We need the top and sides of the control box of a bench glue dispenser, 200 a year. Measure x from the centre line, y from the box's front edge and heights from the bench.

- The tray below has front and rear walls 226 wide, with outer faces at y = 2 and 328 and tops at 103.3. Its underside is at 15. Its side lips have outer faces 227 apart, with M4 nuts at height 28 and y = 35, 165 and 295.
- A fixed neck, 34 across, rises to 106.5 at (0, 109). A 54 mm turntable runs above it, with its underside at 108. One set screw holds it on its spindle, which ends at 116 and stays in the neck.
- A 25 mm post stands at (80, 299) and stays in place when the cover comes off. A separate piece may close any opening behind it.
- Two push buttons with 16 mm bushes sit at (96.5, 43) and (96.5, 76.5).
- An M4 earth stud goes in the left side at y = 285, height 80.

Glue will drip on it.

The cover has to close three sides, carry two buttons and come off past a fixed post. One sheet of 1.5 mm DC01 with two folds does that. It is laser cut, folded to a U and powder coated, so 200 a year need no tool.

Outside it is 230 wide and 330 deep, with its top at 105. That leaves 227 between the sides for the tray's lips, 0.2 over the walls and 3 under the turntable.

The post decides the main cut: a slot 27 wide runs from the post to the rear edge, so the cover lifts over the neck and spindle and draws off forwards, with 1 mm on each side of the post. The turntable has to come off first, as it is wider than the neck's hole. The neck's hole is 36, again 1 mm all round, and the 54 mm table covers it by 9 mm, so drips land on the sheet.

Button holes are 16.3. Six 4.5 mm holes in the sides take the screws, and a 4 mm hole takes the earth stud. The inside is masked from the powder 10 mm across round that hole, so that the earth terminal lies on bare steel.

CAD program (CadQuery, mm):

```python
"""Cover."""

import cadquery as cq

CLEAR = {3: 3.4, 4: 4.5, 5: 5.5, 6: 6.6}  # ISO 273 clearance holes
BOX_W, BOX_D, BOX_TOP = 230, 330, 105
FOOT_H = 15
SHEET = 1.5
BEND_R = 1.5
COVER_SCREW_Y, COVER_SCREW_Z = (35, 165, 295), 28
BUTTONS, BUTTON_D = [(96.5, 43), (96.5, 76.5)], 16  # on the cover, as (x, y): start, stop
PANEL_PLAY = 0.3  # a panel hole is this much over its unit
COVER_EARTH_AT = (285, 80)
STUD_D = 4
TABLE_AT, POST_AT = (0, 109), (80, 299)
NECK_D = 34
POST_D = 25
POST_SLOT = POST_D + 2  # runs out to the cover's rear edge, so that the cover comes off past the post


def folded_u(width, height, depth):
    """A sheet folded to a U, open below, by its outside sizes."""
    outside = (
        cq.Workplane("XY")
        .box(width, depth, height, centered=(True, False, False))
        .edges("|Y and >Z")
        .fillet(BEND_R + SHEET)
    )
    inside = (
        cq.Workplane("XY")
        .box(width - 2 * SHEET, depth, height - SHEET, centered=(True, False, False))
        .edges("|Y and >Z")
        .fillet(BEND_R)
    )
    return outside.cut(inside)


top = cq.Workplane("XY", origin=(0, 0, BOX_TOP))
left_side = cq.Workplane("YZ", origin=(-BOX_W / 2, 0, 0))

cover = (
    folded_u(BOX_W, BOX_TOP - FOOT_H, BOX_D)
    .translate((0, 0, FOOT_H))
    .copyWorkplane(top)
    .pushPoints([TABLE_AT])
    .circle((NECK_D + 2) / 2)
    .cutBlind(-SHEET)
    .copyWorkplane(top)
    .pushPoints(BUTTONS)
    .circle((BUTTON_D + PANEL_PLAY) / 2)
    .cutBlind(-SHEET)
    .copyWorkplane(top)
    .pushPoints([(POST_AT[0], BOX_D)])
    .slot2D(2 * (BOX_D - POST_AT[1]) + POST_SLOT, POST_SLOT, 90)
    .cutBlind(-SHEET)
    .copyWorkplane(left_side)
    .pushPoints([(y, COVER_SCREW_Z) for y in COVER_SCREW_Y])
    .circle(CLEAR[4] / 2)
    .cutBlind(BOX_W)
    .copyWorkplane(left_side)
    .pushPoints([COVER_EARTH_AT])
    .circle(STUD_D / 2)
    .cutBlind(SHEET)
)

result = cover
```
